Our soccer robot meets children at open days, and its black face needs a mouth that reads as friendly from across a room. Taking the point midway between the mouth's corners as datum, the face is flat for 27 mm to either side at that height and then curves back at a radius of 18 mm, the nose ends about 2 mm above it, the camera's opening under the nose reaches 3.9 mm below it, and the chin's edge is an arc that lies 22 mm below it in the middle and rises to 2.5 mm below at 38 mm out. Where the nose blends into the face, flats are cut for the strokes at the mouth's corners, 0.5 mm larger all round. The robot falls on its face at times, though the nose lands first; three are wanted a year.

A flat white piece, glued on, gives a sharp contrast that printing in the face's own black could not. It is laser cut from 0.8 mm ABS sheet, thin enough to stand hardly proud in a fall.

The mouth is an open grin: two arcs, each 4 mm wide, hang between the same corners, 45 mm apart. The upper one dips by 6.5 mm, so that its top edge stays below the nose and clears the camera's opening by 0.6 mm. The lower dips by 17 mm, which leaves 3 mm to the chin's edge. A short slanted stroke across each corner makes the cheeks and ends 28 mm out, a little past the flat, where the face has curved back by less than 0.1 mm; the glue fills that. The inner corners are slightly rounded.

The part in CadQuery (millimetres):

```python
"""Smile."""

import math

import cadquery as cq

SMILE_HALF = 22.5
SMILE_BAND = 4
SMILE_T = 0.8


def smile_arc(half, dip, band):
    r = (half**2 + dip**2) / (2 * dip)
    cy = r - dip
    inner, outer = r - band / 2, r + band / 2
    xi, yi = half * inner / r, cy * (1 - inner / r)
    xo, yo = half * outer / r, cy * (1 - outer / r)
    return (
        cq.Workplane("XY")
        .moveTo(-xi, yi)
        .threePointArc((0, cy - inner), (xi, yi))
        .lineTo(xo, yo)
        .threePointArc((0, cy - outer), (-xo, yo))
        .close()
        .extrude(SMILE_T)
    )


def smile_corner(s, band):
    return (
        cq.Workplane("XY")
        .center(s * (SMILE_HALF + 0.5), 0)
        .slot2D(2 * math.hypot(3, 3) + band, band, -45 * s)
        .extrude(SMILE_T)
    )


half, band = SMILE_HALF, SMILE_BAND
smile = smile_arc(half, 6.5, band).union(smile_arc(half, 17, band))
for s in (-1, 1):
    smile = smile.union(smile_corner(s, band))

# round the inside corners where the bands and the mouth corners meet
smile = (
    smile.edges("|Z")
    .filter(lambda e: abs(e.Center().x) < 24 and e.Center().y < 1)
    .fillet(0.5)
)

result = smile
```
